Through the middle of a robot's turning base joint runs a cable harness, 57 mm across in all, and this fixed part keeps it apart from the joint's grease. Heights are from the underside of the base's deck. The deck has a Ø72 bore up to 18 mm, an O-ring step at each end of it, and four M6 threads on Ø92 below. Above it the part passes a fixed bore of Ø72 and then turning ones of Ø74; the joint turns ±185° at 195°/s. A 70 × 90 × 10 shaft seal sits in the turning side from 135 to 145, and that side's top face is at 180. The part goes in from below, after the seal is fitted. A bracket that takes the harness's pull hangs from its lower end on two M5, 44 mm off the axis and 28 apart, midway between two of the M6. We build 300 joints a year.

Seal and deck set the outside: Ø71.9 in the deck's bore and Ø70 from there up. The bore is 62 mm, which leaves the harness over 2 mm all round and a wall of 4 mm under the seal.

C45 is chosen because the lip rubs on the part itself. The land is hardened and ground, so it doesn't wear a groove. The top 4 mm taper to Ø66, and the lip rides up this cone when the tube is pushed in. The end stands at 184, 4 mm beyond the turning face.

A flange of Ø108 by 8 mm bears on the deck's underside. It has four clearance holes for the M6 and two M5 threads for the bracket, so the harness's pull goes into the deck. The tube is turned from hollow bar, which saves boring out a third of a solid one. Over four fifths of the hollow bar still come off its outside, to leave the flange.

The model, in CadQuery:

```python
"""Cable tube. Z is the joint's axis, and the deck's underside lies at z = 214."""

import cadquery as cq

LEAD_IN = 0.5
CLEARANCE = {3: 3.4, 4: 4.5, 5: 5.5, 6: 6.6, 8: 9, 10: 11, 12: 13.5}

J1_SEAL_BORE = 70
SEAL_CONE = 4  # DIN 3760: a shaft that enters its seal starts so much smaller, over as long a cone
DECK_UNDER, DECK_SEAT = 214, 232
TUBE_BORE, TUBE_WAY, TUBE_FLANGE, TUBE_TOP = 62, 72, (108, 8), 398

TUBE_FOOT, BRACKET_POINTS = DECK_UNDER - TUBE_FLANGE[1], [(44, -14), (44, 14)]

# The half section (radius, along the axis)
CABLE_TUBE = [
    (TUBE_BORE / 2, TUBE_FOOT),
    (TUBE_FLANGE[0] / 2, TUBE_FOOT),
    (TUBE_FLANGE[0] / 2, DECK_UNDER),
    ((TUBE_WAY - 0.1) / 2, DECK_UNDER),
    ((TUBE_WAY - 0.1) / 2, DECK_SEAT),
    (J1_SEAL_BORE / 2, DECK_SEAT),
    (J1_SEAL_BORE / 2, TUBE_TOP - SEAL_CONE),
    ((J1_SEAL_BORE - SEAL_CONE) / 2, TUBE_TOP),
    (TUBE_BORE / 2, TUBE_TOP),
]

tube = cq.Workplane("XZ").polyline(CABLE_TUBE).close().revolve(360, (0, 0, 0), (0, 1, 0))

# Lead-ins at both ends of the bore and on both rims of the flange
tube = tube.edges("%CIRCLE").edges(cq.selectors.RadiusNthSelector(0)).chamfer(LEAD_IN)
tube = tube.edges("%CIRCLE").edges(cq.selectors.RadiusNthSelector(-1)).chamfer(LEAD_IN)

# Clearance holes for M6, and M5 threads for the bracket, through the flange
foot = cq.Workplane("XY", origin=(0, 0, TUBE_FOOT))
tube = tube.cut(foot.polarArray(92 / 2, 45, 360, 4).circle(CLEARANCE[6] / 2).extrude(TUBE_FLANGE[1]))
tube = tube.cut(foot.pushPoints(BRACKET_POINTS).circle(5 / 2).extrude(TUBE_FLANGE[1]))

result = tube
```
